A crankshaft with a worm on its inner end needs a bearing that bolts to the side of a rotary table's base. The datum is the base's pad face, in millimetres.

The base has a 19.5 hole and four M4 threads on a 25 square, for cap screws M4 x 12 with 7 mm heads. The fitter must be able to shift the bearing 0.25 toward the wheel to take up backlash. The pad's middle is 21 above the sole and 19 below the turning table.

The shaft's journal is 12.985. A 17 mm collar bears 35 inside the pad face, and a 22 mm lock nut 14 outside it. A 28 mm dial turns just beyond the nut's face and needs a mark to read against. Oil drips from above, 19.4 inside the pad face.

Thrust is 444 N both ways; the worm's side load is about 180 N, 19.5 beyond the inner end. 1,500 yearly.

Cast iron is a good plain bearing for a hand-turned shaft, so the housing needs no bush. It is turned from continuously cast bar, with no pattern to pay for; the flange is then milled and drilled, and the bore honed to 13 mm.

The bore runs the full 49 mm between collar and nut, which steadies the overhung worm, and both end faces take thrust. The sleeve is 19 mm outside, with 3 mm walls, and has 0.25 mm all round in the base. The four screw holes are 4.5 mm, which gives the same shift.

The flange is 33 mm square and 6 mm thick, so it stays inside sole and table. Outside it the nose is 27 mm across: wider than the nut, and still 0.5 mm clear of the screw heads when shifted. An index line on the nose meets the dial. A 2.5 mm hole on top lets the oil in.

The part in build123d (millimetres):

```python
"""Worm housing. Its flange sits on z = 0, the base's pad face; +z points out of the base, and -x is up."""

from math import sqrt
from build123d import *

SMALL_EDGE = 0.3
EDGE = 0.5
PAD_X = 54.5
INDEX_DEEP = 0.3
OIL_RING_R = 46.5
OIL_HOLE = 2.5
MODULE = 1.25
WHEEL_TEETH = 36
WORM_PD = 16
SLEEVE_FROM = 19.5
SLEEVE_D = 19
SLEEVE_BORE = 13
EASE = 0.25  # the housing shifts so far toward the wheel to take up backlash
FLANGE_W, FLANGE_T, FLANGE_R, FLANGE_PITCH, FLANGE_M, NOSE_D, NOSE_END, NOSE_INDEX = 33, 6, 3, 25, 4, 27, 68.5, 4.5
WHEEL_R = MODULE * WHEEL_TEETH / 2
CENTRES = WHEEL_R + WORM_PD / 2
DRAIN_AT = sqrt(OIL_RING_R ** 2 - CENTRES ** 2)
FLANGE_HOLE = FLANGE_M + 2 * EASE
UP = (Align.CENTER, Align.CENTER, Align.MIN)
OUTWARD, FLIP = Rot(0, 90, 0), Rot(180, 0, 0)


def tick(length, width):
    """A 90 degree vee along z, opening toward +x, its mouth on the origin."""
    with BuildPart() as part:
        with BuildSketch():
            Polygon((-width / 2, 0), (width / 2, -width), (width / 2, width), align=None)
        extrude(amount=length)
    return part.part


def index_mark(length):
    """The line of a pointed cutter along x, in a face at z = 0."""
    cone = Cone(0, INDEX_DEEP, INDEX_DEEP, align=(Align.CENTER, Align.CENTER, Align.MAX), mode=Mode.PRIVATE)
    return OUTWARD * Rot(0, 0, 180) * tick(length, 2 * INDEX_DEEP) + cone + Pos(length, 0) * cone


nose = NOSE_END - PAD_X
with BuildPart() as part:
    with BuildSketch():
        RectangleRounded(FLANGE_W, FLANGE_W, FLANGE_R)
        with GridLocations(FLANGE_PITCH, FLANGE_PITCH, 2, 2):
            Circle(FLANGE_HOLE / 2, mode=Mode.SUBTRACT)
    extrude(amount=FLANGE_T)
    chamfer(part.faces().sort_by(Axis.Z)[-1].outer_wire().edges(), EDGE)
    Cylinder(NOSE_D / 2, nose, align=UP)
    with Locations((0, 0, SLEEVE_FROM - PAD_X)):
        Cylinder(SLEEVE_D / 2, PAD_X - SLEEVE_FROM, align=UP)
    chamfer(part.edges().group_by(Axis.Z)[0], EDGE)
    with Locations((0, 0, SLEEVE_FROM - PAD_X)), Locations(FLIP):
        CounterSinkHole(SLEEVE_BORE / 2, SLEEVE_BORE / 2 + SMALL_EDGE, NOSE_END, 90)
    with Locations(Pos(-SLEEVE_D / 2, 0, DRAIN_AT - PAD_X) * Rot(0, -90, 0)):
        Hole(OIL_HOLE / 2, SLEEVE_D / 2)
    for r, start, length in ((FLANGE_W / 2, 0, FLANGE_T), (NOSE_D / 2, nose - NOSE_INDEX, NOSE_INDEX)):  # the dial's index line
        add(Rot(0, 0, 180) * Pos(r, 0, start) * OUTWARD * Rot(0, 0, 180) * index_mark(length), mode=Mode.SUBTRACT)

result = part.part
```
